A diving lamp's front glass needs a ring that holds it and can be undone by hand for cleaning. Distances are from the lamp's back. The aluminium body ends in a male M46 × 1.5 thread from 22 to 30 mm. The glass, 44 mm across and 6 mm thick, sits on metal at 34 mm, over an O-ring. A rubber gasket 1 mm thick, 36.5 mm inside and 44 mm outside, lies on the glass and must be squeezed by 20%. Light leaves through a 31 mm circle and should spread wide. At 300 m, water presses the glass onto its seat, so the ring carries only the squeeze. Ten are needed a year, for sea water.

Depth pushes the glass away from this ring, so strength doesn't decide it; thread, fit and light do. It is turned in 6061-T6, like the body's aluminium, so the two don't form a galvanic pair. It is anodised.

The thread overlaps all 8 mm of the body's, about five turns. A 44.4 mm bore centres the glass. The lip ends up at 40.8 mm, which leaves the gasket 0.8 mm. With the glass held down on its seat, that is 0.2 mm past first touch, or 48° of turn, which the fitter can mark.

The opening is 36 mm, clear of the 31 mm of light, and flares to 50 mm at the front to let the flood out. The outside is 55 mm across for a good grip and tapers at the back.

The model, in FreeCAD:

```python
"""Bezel."""

import FreeCAD as App
import Part
from FreeCAD import Vector

EDGE = 0.5
BARREL_D = 46
BEZEL_D = 55
BEZEL_Z = (19, 45)
BEZEL_MOUTH = (36, 50)
BEZEL_BLEND = (3, 6)
RELIEF_Z = (19, 22)
THREAD_END = 30
GLASS_Z = 34
GLASS_T = 6
GASKET_T = 1
BEZEL_BORE = 44.4


def section(points):
    """A half section of (radius, height) points, to revolve about z."""
    corners = [Vector(r, 0, z) for r, z in points]
    return Part.Face(Part.makePolygon(corners + corners[:1]))


WINDOW_LIP = GLASS_Z + GLASS_T + 0.8 * GASKET_T
BEZEL_THREAD = (RELIEF_Z[1] - 1.5, THREAD_END + 2)


def bezel_outline(thread=BARREL_D):
    (low, top), r, lip, mouth = BEZEL_Z, BEZEL_D / 2, WINDOW_LIP, BARREL_D / 2 + 0.2
    return [(mouth + EDGE, low), (r - BEZEL_BLEND[0], low), (r, low + BEZEL_BLEND[1]), (r, top - EDGE), (r - EDGE, top), (BEZEL_MOUTH[1] / 2, top), (BEZEL_MOUTH[0] / 2, lip + 2), (BEZEL_MOUTH[0] / 2, lip),
            (BEZEL_BORE / 2, lip), (BEZEL_BORE / 2, BEZEL_THREAD[1]), (thread / 2, BEZEL_THREAD[1]), (thread / 2, BEZEL_THREAD[0] + mouth - thread / 2), (mouth, BEZEL_THREAD[0]), (mouth, low + EDGE)]


result = section(bezel_outline()).revolve(Vector(0, 0, 0), Vector(0, 0, 1), 360)
Part.show(result)
```
